Design the shaft of a 19 N m servo motor. All positions are from the mounting flange's face, positive to the rear.

- Output end: 28 mm, from -78, with an 8 x 50 key and M6 end thread. Pulleys stop at -6.
- Lip seal: bore 32, -2.5 to 4.5.
- Front bearing: bore 35, 9 to 26, held both ways.
- Magnet drum: bore 43, 36 to 140, pressed on from the front.
- Brake hub: bore 32, 162 to 188, slid on by hand from behind, 10 x 22 key.
- Rear bearing: bore 25, 214.6 to 229.6.
- Encoder hub: bore 9, stops on the shaft's end at 248.5, M4 screw.

The load is 1500 N across at -39 and 500 N along the shaft, with 47 N m at peak and 50 N m from the brake, at 1500 r/min. Splashes reach the output end. 20,000 a year.

The diameters rise from both ends to a 47 mm collar between drum and brake hub, so pulley, bearings, drum and brake hub each go on from their own side and stop on a shoulder. C45 is strong enough, and its seal land can be hardened. The blank is turned, the keyways milled, the seats ground.

- Outside the keyways, the most stressed section is the 27.6 mm undercut at the pulley's shoulder. It sees 1500 N × 33 mm / 2064 mm³ = 24 MPa in bending and 12 MPa in torsion from the brake, low for C45.
- The bearing seats are 0.01 mm over size, for a tight inner ring. A circlip groove at 7.4 holds the front one against the drum seat's shoulder.
- The drum seat is 43.05 mm, so friction alone carries the torque.
- The brake seat is 0.02 mm under size to slide by hand. Its key takes the torque, and a circlip groove at 188 holds the hub.
- Both ends have 60 degree centres ahead of their threads, for grinding.

CAD program (build123d, mm):

```python
"""Shaft 150."""

import math
from dataclasses import dataclass
from build123d import *

WALL = 4
LEAD_IN = 0.5
STATOR_STRAIN = 0.0014  # interference over diameter: the housing grips up to 140 C, and is heated to 170 C, no more, to take the stator
DRUM_STRAIN = 0.0012  # interference over diameter
BEARING_GRIP = 0.01  # on diameter: both journals are m5, the front seat is M6, and both bearings have C3 clearance for it
KEEPER_NIP = 0.2  # the front bearing stands proud of its boss by more than its width can lack, so that the keeper clamps it
KEY_GRIP = 0.02  # keyways are P9
HUB_SLIDE = 0.02  # the brake's hub goes on by hand
THREADS = {2: (0.4, 2.4), 2.5: (0.45, 2.9), 3: (0.5, 3.4), 4: (0.7, 4.5), 5: (0.8, 5.5), 6: (1, 6.6)}  # pitch, clearance hole
PILOT_HIGH = 5
EDGE_BREAK = 0.3
SPIGOT = 4
SEAL_WIDE = 7
SEAL_SUNK = 0.5
LEAD_HOLE = 14
BAND = 0.25
RING_THICK = 2
END_THREAD, END_THREAD_DEEP = 6, 14
SHOULDER_AT = -PILOT_HIGH - 1  # a pulley stops here, clear of the pilot and the hub
UNDERCUT = (1.5, 0.2)  # at the shoulder's root: width and depth
LAND_RELIEF = 0.2  # on diameter, where a bearing of the seal's size passes over the lip's track
STUB, STUB_THREAD, STUB_THREAD_DEEP = 9, 4, 11
MOUNT_RELIEF = 1.5  # room for the spring mount to flex
MOUNT_PAD_HIGH = 1
ENCODER_HIGH = 14
BEARINGS = {6203: (17, 40, 12), 6204: (20, 47, 14), 6205: (25, 52, 15), 6207: (35, 72, 17)}  # bore, outside, width
WAVE_WASHERS = {6203: (39.6, 33.2, 0.5, 1.9, 3.2, 70), 6204: (46.6, 39.2, 0.6, 2.2, 3.6, 90), 6205: (51.6, 43.5, 0.6, 2.4, 4.2, 100)}  # outside, inside, sheet, working and free height, N
CIRCLIPS = {  # DIN 471: thickness, groove, width, lug, gap
    20: (1.2, 19, 2.6, 4, 3.6), 22: (1.2, 21, 2.8, 4.2, 3.6), 25: (1.2, 23.9, 3, 4.4, 4.2),
    28: (1.5, 26.6, 3.2, 4.7, 4.2), 32: (1.5, 30.3, 3.6, 5.2, 5), 35: (1.5, 33, 3.9, 5.6, 5)}
KEYS = {6: (6, 3.5, 2.8), 8: (7, 4, 3.3), 10: (8, 5, 3.3)}  # DIN 6885 by width: height, depth in the shaft, depth in the hub


@dataclass(frozen=True)
class Frame:
    """The sizes of one motor."""

    name: str
    at: tuple
    square: float
    corner: float
    flange: float
    bolt_circle: float
    bolt_hole: float
    pilot: float
    recess: float
    hub: float
    hub_face: float
    screw: int  # body screws
    screw_circle: float
    screw_angle: float
    counterbore: tuple  # diameter, depth
    front_screw: int  # length
    housing_end: float
    arm: float  # half the width of a finned face
    channel: float  # where the corner channel's floor begins; it clears a mounting bolt's ISO 7089 washer
    arm_round: float
    fins: tuple  # from the middle of a side
    grooves: tuple  # from the middle of the top
    power_at: float
    brake_at: float
    cover_at: float
    cover_d: float
    tower: float  # the encoder socket's seat above the axis
    cup_fins: tuple
    block: float  # length of the rear shield's top block
    lug: float  # height of its other three screw seats
    label_at: float
    brake_label_at: float
    chain_turn: float
    shaft: float
    shaft_out: float
    key: tuple  # width, length
    seal: tuple  # bore, outside
    front_bearing: int
    front_bearing_at: float
    keeper_circle: float
    keeper: tuple  # thickness, rim outside the screws
    rear_bearing: int
    stator: float
    stack_at: float
    stack: float
    tooth: float
    slot: tuple  # from the axis to the slot's two ends, along a tooth
    coil_high: float
    winding: tuple  # turns a coil, strands, wire, grams a phase
    rotor: float
    gap: float
    magnet: float
    magnet_rows: int
    drum_bore: float  # its seat is the front bearing's shoulder, and no smaller than that asks
    brake: tuple  # diameter, length
    brake_plates: tuple  # front plate, disc, armature
    brake_hub: tuple  # bore, outside, length; its seat is the rear bearing's shoulder likewise
    brake_key: tuple
    brake_screw: tuple  # thread, length
    brake_rating: tuple  # N m, A
    rating: tuple  # rated and peak N m, r/min, rated A
    shaft_load: float  # N across the shaft's end

    half = property(lambda m: m.square / 2)
    housing_long = property(lambda m: m.housing_end - m.flange)
    rear_bore = property(lambda m: m.stator - 2)
    stack_end = property(lambda m: m.stack_at + m.stack)
    stator_rim = property(lambda m: round(m.stator * (1 + STATOR_STRAIN), 2))
    stator_bore = property(lambda m: m.rotor + 2 * m.gap)
    drum = property(lambda m: m.rotor - 2 * (BAND + m.magnet))
    drum_seat = property(lambda m: round(m.drum_bore * (1 + DRUM_STRAIN), 3))
    drum_hub = property(lambda m: m.drum_bore + 12)
    collar = property(lambda m: m.drum_bore + 4)
    lead_level = property(lambda m: m.stack_end + m.coil_high + 3.2)
    lead_hole_at = property(lambda m: m.stack_end + LEAD_HOLE / 2)
    land = property(lambda m: m.seal[0] - LAND_RELIEF * (m.seal[0] == BEARINGS[m.front_bearing][0]))
    seal_at = property(lambda m: m.hub_face + SEAL_SUNK)
    keeper_at = property(lambda m: m.front_bearing_at + BEARINGS[m.front_bearing][2])
    boss_at = property(lambda m: m.keeper_at - KEEPER_NIP)
    cover_bore = property(lambda m: m.cover_d - 2 * WALL)
    cover_circle = property(lambda m: m.cover_d - 17)
    brake_circle = property(lambda m: m.cover_d - 19)
    brake_pilot = property(lambda m: m.cover_d - 7)
    brake_bore = property(lambda m: BEARINGS[m.rear_bearing][1] + 1)  # the brake comes off with the rear shield, over the bearing
    mount_at = property(lambda m: m.cover_at + SPIGOT)
    encoder_at = property(lambda m: m.mount_at + MOUNT_PAD_HIGH)
    washer_floor = property(lambda m: m.mount_at - MOUNT_RELIEF - 3)
    washer_at = property(lambda m: m.washer_floor - WAVE_WASHERS[m.rear_bearing][3])
    rear_bearing_at = property(lambda m: m.washer_at - BEARINGS[m.rear_bearing][2])
    brake_back = property(lambda m: m.rear_bearing_at - 0.6)
    brake_front = property(lambda m: m.brake_back - m.brake[1])
    key_at = property(lambda m: -m.shaft_out + 5 + m.key[1] / 2)
    brake_key_at = property(lambda m: m.brake_front + m.brake_hub[2] / 2)
    shaft_end = property(lambda m: m.encoder_at + ENCODER_HIGH - 3)
    has_cup = property(lambda m: bool(m.cup_fins))
    lug_screw = property(lambda m: 5 * round((m.lug + 11) / 5))
    block_screw = property(lambda m: 5 * round((m.block + 11) / 5))


F150 = Frame(
    name="150", at=(-298, 7.5, -2.5),
    square=145, corner=15, flange=15, bolt_circle=165, bolt_hole=11, pilot=130, recess=115, hub=60, hub_face=-3,
    screw=5, screw_circle=148, screw_angle=30, counterbore=(9, 7), front_screw=20,
    housing_end=222, arm=44, channel=57.5, arm_round=2.5, fins=(0, 5, 10, 15, 20, 24.5, 29, 33, 37, 41), grooves=(22, 26, 30, 34),
    power_at=142, brake_at=200.5, cover_at=232.5, cover_d=90, tower=69, cup_fins=(), block=9, lug=9,
    label_at=82, brake_label_at=217.5, chain_turn=45, shaft=28, shaft_out=78, seal=(32, 52),
    key=(8, 50), front_bearing=6207, front_bearing_at=9, keeper_circle=79.5, keeper=(2.5, 4.25), rear_bearing=6205,
    stator=134, stack_at=38, stack=100, tooth=12, slot=(46.5, 58.5), coil_high=11, winding=(26, 2, 1, 380),
    rotor=88, gap=0.7, magnet=4.5, magnet_rows=4, drum_bore=43,
    brake=(120, 52), brake_plates=(5, 7, 7), brake_hub=(32, 44, 26), brake_key=(10, 22), brake_screw=(5, 30),
    brake_rating=(50, 1.86), rating=(19, 47, 1500, 12), shaft_load=1500)
DOWN = (Align.CENTER, Align.CENTER, Align.MAX)


def tap_drill(d):
    return round(d - THREADS[d][0], 2)


def outline(points, plane=Plane.XY):
    """A face through corners; a third number rounds that corner."""
    area = sum(a[0] * b[1] - b[0] * a[1] for a, b in zip(points, [*points[1:], points[0]]))
    with BuildSketch(plane) as sketch:
        Polygon(*[p[:2] for p in (points if area > 0 else points[::-1])], align=None)
        for radius in {p[2] for p in points if len(p) > 2}:
            fillet([sketch.vertices().sort_by_distance((*p[:2], 0))[0] for p in points if p[2:] == (radius,)], radius)
    return sketch.sketch


def section(points):
    """Half a round piece's section, from (r, z) corners."""
    return outline(points, Plane.XZ)


def tapped_hole(d, deep, drilled):
    """A tapped hole from z = 0 down, with its tap drill's further depth and point."""
    r = tap_drill(d) / 2
    with BuildPart() as hole:
        revolve(section([(0, 0), (d / 2, 0), (d / 2, -deep), (r, -deep), (r, -drilled), (0, -drilled - 0.36 * r)]), Axis.Z)
    return hole.part


def on_top(y, z):
    """Where a keyway is sketched, at height y over the axis: its own z points up, its own y to the front."""
    return Location((0, y, z), (-90, 0, 0))


def circlip_groove(d, face):
    """The groove of a DIN 471 ring that lies from z = face on."""
    thick, groove = CIRCLIPS[d][:2]
    return groove / 2, face, face + thick + 0.1


def shaft_steps(m):
    """Diameter, start and end of each step, from the front."""
    front, rear = (BEARINGS[number][0] + BEARING_GRIP for number in (m.front_bearing, m.rear_bearing))
    starts = [(m.shaft, -m.shaft_out), (m.land, SHOULDER_AT), (front, m.seal_at + SEAL_WIDE), (m.drum_seat, m.keeper_at), (m.collar, m.stack_end + RING_THICK),
              (m.brake_hub[0] - HUB_SLIDE, m.brake_front), (rear, m.rear_bearing_at), (STUB, m.washer_at + 1), (0, m.shaft_end)]
    return [(d, z, end) for (d, z), (_, end) in zip(starts, starts[1:])]


def shaft_grooves(m):
    """Radius, start and end of the shoulder's undercut, and of the two DIN 471 grooves."""
    front = BEARINGS[m.front_bearing][0]
    return [(m.shaft / 2 - UNDERCUT[1], SHOULDER_AT - UNDERCUT[0], SHOULDER_AT),
            circlip_groove(front, m.front_bearing_at - CIRCLIPS[front][0] - 0.1), circlip_groove(m.brake_hub[0], m.brake_front + m.brake_hub[2])]


def shaft_profile(m, more=lambda d: 0):
    """(r, z) from the front end to the rear, with a lead-in on each step; more gives a step's grinding stock."""
    steps, points = shaft_steps(m), []
    edges = {m.keeper_at: EDGE_BREAK, m.rear_bearing_at: EDGE_BREAK, SHOULDER_AT: EDGE_BREAK * (m.land - m.shaft > 2)}  # shoulders keep their flat
    for before, (d, start, end), after in zip([0, *[s[0] for s in steps]], steps, [*[s[0] for s in steps[1:]], 0]):
        r, first, last = d / 2 + more(d), edges.get(start, LEAD_IN), edges.get(end, LEAD_IN)
        foot = r - first if d - before > 3 * first else before / 2 + more(before)  # a low step is all lead-in
        points += [(foot, start), (r, start + first)] if d > before else [(r, start)]
        points += [(r, end - last), (r - last, end)] if d > after else [(r, end)]
    return list(dict.fromkeys(points))


def shaft_keyways(m):
    """Shaft diameter, middle, width and length of each keyway, which faces +y."""
    return [(m.shaft, m.key_at, *m.key), (m.brake_hub[0], m.brake_key_at, *m.brake_key)]


m = F150

with BuildPart() as part:
    revolve(section([(0, -m.shaft_out), *shaft_profile(m), (0, m.shaft_end)]), Axis.Z)
    for r, start, end in shaft_grooves(m):
        revolve(section([(r, start), (r + 1.5, start), (r + 1.5, end), (r, end)]), Axis.Z, mode=Mode.SUBTRACT)
    for d, z, wide, long in shaft_keyways(m):  # DIN 6885 A
        with BuildSketch(Plane(on_top(d / 2, z))):
            SlotOverall(long, wide - KEY_GRIP, rotation=90)
        extrude(amount=-KEYS[wide][1], mode=Mode.SUBTRACT)
    for place, d, deep in ((Location((0, 0, -m.shaft_out), (180, 0, 0)), END_THREAD, END_THREAD_DEEP), (Pos(0, 0, m.shaft_end), STUB_THREAD, STUB_THREAD_DEEP)):
        with Locations(place):  # tapped centre holes
            add(tapped_hole(d, deep, deep + 4), mode=Mode.SUBTRACT)
            Cone(0, d / 2 + 0.4, (d / 2 + 0.4) * math.sqrt(3), align=DOWN, mode=Mode.SUBTRACT)

result = part.part
```
